At the side of a drone's cargo cradle, a servo opens the flap that holds the parcel. It needs a seat on the outside of the cradle's sheet wall. Datum: the middle of the servo's case, at the underside of its mounting tabs.

- Servo: case 40 × 20 mm, with tabs at both ends; four holes, 48 × 10 mm apart, for 2.9 × 9.5 mm tapping screws.
- The case's long side is parallel to the wall, whose face is 13 mm from the middle of the case.
- The wall is 1.5 mm thick. It has two 3.4 mm holes, 50 mm apart, 13 mm below the tabs, for the same kind of screw driven from inside.
- The servo must come out sideways, away from the wall.
- It stalls at 3 N m, and its link then pushes with up to 230 N along the case, 18 mm above the underside of the tabs and up to 26 mm from the wall.
- Light rain; low mass. 120 a year.

At stall, 3 N m over the 48 mm between the screw rows is about 63 N across each end, and the link adds 230 N along the case. Four screws share this at the tabs, but only two hold the bracket to the wall. The link runs 31 mm above those two, so each takes 230 × 31 / 50, about 143 N, in the direction of the servo's shaft, and 115 N along the case: some 180 N together. With the link 26 mm off the wall, one is also pulled with 230 × 26 / 50, about 120 N. On nearly 6 mm of full thread, 180 N presses with about 11 MPa and the pull shears with little over 2 MPa; PA12 bears some 45 MPa, so nylon is strong enough. I sinter the bracket from PA12 powder: it is light, needs no tool and takes tapping screws directly.

In plan it is a U, 58 × 23 mm, open away from the wall so the servo slides out. Two posts, 8.7 mm long each, stand under the tabs, and a 2.7 mm web joins them along the wall. The opening has 0.3 mm of clearance on each side of the case.

The bracket is 18 mm deep. That depth lets the two sets of screws pass each other: the servo's pilot holes go 9 mm down into the posts, and the wall's screws enter the same posts 13 mm below the tabs. Nearly 3 mm of nylon remains between them. All pilot holes are 2.3 mm.

The part in CadQuery (millimetres):

```python
"""Servo bracket. About the middle of the servo's case, with z = 0 at the case's top, 10 above the underside of the tabs:
two posts for its tabs, on a foot toward -x, where the wall is."""

import cadquery as cq

PILOT = 2.3
PLATE_T = 1.5
CARTON = (260, 320, 200)
CARTON_ROOM = 6
CRADLE_Y = CARTON[1] / 2 + CARTON_ROOM
CRADLE_FACE = CRADLE_Y + PLATE_T
FLAP_HALF = 125
LINK_W = 9
HORN_STOP_L = 10
FLAP_SERVO_Y = CRADLE_Y + HORN_STOP_L + LINK_W / 2
SERVO_CASE = (40, 20, 36)
SERVO_HOLES = (48, 10)
SERVO_TAB_Z = -10
HORN_Z = 4
HORN_T = 2
FLAP_SERVO_X = FLAP_HALF - HORN_Z - HORN_T
BRACKET_SCREW_X, BRACKET_SCREW_PITCH = 96, 50
SIDES = (-1, 1)

stand, length = FLAP_SERVO_Y - CRADLE_FACE, SERVO_HOLES[0] + 10
bracket = (
    cq.Workplane("XY", origin=(0, 0, SERVO_TAB_Z))
    .moveTo((SERVO_CASE[1] / 2 - stand) / 2, 0)
    .rect(stand + SERVO_CASE[1] / 2, length)
    .extrude(-18)
    .edges("|Z")
    .fillet(1.5)
    .moveTo(0, 0)
    .rect(SERVO_CASE[1] + 0.6, SERVO_CASE[0] + 0.6)
    .cutBlind(-18)
    .rarray(*SERVO_HOLES[::-1], 2, 2)
    .hole(PILOT, 9)
    .copyWorkplane(cq.Workplane("YZ", origin=(SERVO_CASE[1] / 2, 0, BRACKET_SCREW_X - FLAP_SERVO_X)))
    .pushPoints([(s * BRACKET_SCREW_PITCH / 2, 0) for s in SIDES])
    .hole(PILOT)
)

result = bracket
```
